A drive unit hangs in a bay under a hand-held tester and must not rattle there. Your part sits in the bay's roof and presses the drive down with 2 to 4 N.

Datum is the middle of its seat, a recess 53 long and 10.6 wide. The drive's flat top lies 2.6 below the seat. To undock, the drive slides 3.3 lengthwise under your part and then drops away; it comes back the same way, hundreds of times, and must not snag.

The plastic roof is 1.8 thick at the seat. It has four slots, each 2.6 long, centred 6.2 either way along the seat and reaching from 3.95 to 5.05 out on both sides. Their outer edges on top are rounded R0.8, and there is free room above. No screw may enter the bay. Yearly need: 10,000.

A press of a few newtons over a 2.6 mm gap suits a leaf with two wings, stamped from 0.2 mm spring steel 301, 10 wide.

The middle 18 mm lies flat on the seat. From there each wing slopes down to touch the drive 14.8 further out. Free, it is set 4° lower than its working position, which is 1.0 mm at the contact. Each wing then gives 3EIδ/L³ = 3 x 190,000 x 0.00667 x 1.03 / 14.8³ = 1.2 N, or 2.4 N in all. The model shows the wings free, so they reach 3.6 below the seat. Wings that reach only 0.25 below the drive's top would give 1.2 x 0.25 / 1.03 = 0.3 N each, or 0.6 N in all, which is too little. The tips turn up, so that the drive slides under them either way.

Four tabs, 2.4 wide, pass up through the slots and are folded outward over the roof, so no separate fastener is needed. Each tab lies between two reliefs 0.4 wide; without them its bend would run into the strip's edge and tear it.

The model, in CadQuery:

```python
"""Dock spring. Two wings that press the drive down; z = 0 is its seat. Four tabs pass through the bay's roof, and are folded over on it."""

import math
import cadquery as cq

SIDES = (1, -1)
BAY_ROOF = 27.8
DOCK_SPRING_W = 10
DOCK_SPRING_T = 0.2
DOCK_SINK = 0.4
DOCK_TAB_PITCH, DOCK_TAB_W, DOCK_TAB_R, DOCK_RELIEF = 12.4, 2.4, 0.8, 0.4
DOCK_TAB_GRIP, DOCK_TAB_FOLD = 1.8, 1.6
CASE_Z = (1, 25.6)
DOCK_SET = 1  # the wings are drawn free, so far below the drive's top; the docked drive lifts them by it
DOCK_WING = [(9, -DOCK_SPRING_T / 2), (23.8, CASE_Z[1] - BAY_ROOF - DOCK_SINK - DOCK_SET), (25.3, CASE_Z[1] - BAY_ROOF - DOCK_SINK - DOCK_SET + 0.6)]
DOCK_SPRING_LINE = [(-x, z) for x, z in DOCK_WING[::-1]] + DOCK_WING
SPRING_BEND_R = 1.2


def span(middle, size):
    return (middle - size / 2, middle + size / 2)


def bent(line, t, r):
    """The edge view of a strip of thickness t along a centre line, with inside radius r at its bends."""
    ways = [math.atan2(b[1] - a[1], b[0] - a[0]) for a, b in zip(line, line[1:])]
    faces = {1: [], -1: []}
    for (u, v), before, after in zip(line, [ways[0], *ways], [*ways, ways[-1]]):
        turn, way = after - before, (after + before) / 2
        for side in SIDES:
            reach = side * t / 2 / math.cos(turn / 2)
            faces[side].append((u - reach * math.sin(way), v + reach * math.cos(way), turn and r + t * (side * turn < 0)))
    points = faces[-1] + faces[1][::-1]
    sketch = cq.Sketch().polygon([(u, v) for u, v, _ in [*points, points[0]]])
    for u, v, radius in points:
        if radius:
            sketch = sketch.reset().vertices(cq.selectors.NearestToPointSelector((u, v, 0))).fillet(radius)
    return sketch.reset()


leg, top = (DOCK_SPRING_W - DOCK_SPRING_T) / 2, DOCK_TAB_GRIP + DOCK_SPRING_T / 2
tip = DOCK_SPRING_W / 2 - DOCK_TAB_R - DOCK_SPRING_T
root = tip - DOCK_SPRING_T

strip = (
    cq.Workplane("XZ")
    .placeSketch(bent(DOCK_SPRING_LINE, DOCK_SPRING_T, SPRING_BEND_R))
    .extrude(DOCK_SPRING_W / 2, both=True)
)

# each of the four tabs lies between two reliefs
reliefs = (
    cq.Workplane("XY")
    .pushPoints([
        (x, side * (root + 1))
        for side in SIDES
        for tab_x in span(0, DOCK_TAB_PITCH)
        for x in span(tab_x, DOCK_TAB_W + DOCK_RELIEF)
    ])
    .box(DOCK_RELIEF, 2, 2)
    .edges("|Z")
    .fillet(0.15)
)
# the strip ends at y = tip, where the tabs bend up
gaps = (
    cq.Workplane("XY")
    .rarray(DOCK_TAB_PITCH, 2 * (tip + 1), 2, 2)
    .box(DOCK_TAB_W + DOCK_RELIEF, 2, 2)
)

line = [(0, -DOCK_SPRING_T / 2), (leg, -DOCK_SPRING_T / 2), (leg, top), (leg + DOCK_TAB_FOLD, top)]
tabs = (
    cq.Workplane("YZ", origin=(DOCK_TAB_PITCH / 2, 0, 0))
    .placeSketch(bent(line, DOCK_SPRING_T, DOCK_TAB_R))
    .extrude(DOCK_TAB_W / 2, both=True)
    .mirror("XZ", union=True)
    .mirror("YZ", union=True)
)

result = strip.cut(reliefs).cut(gaps).union(tabs)
```
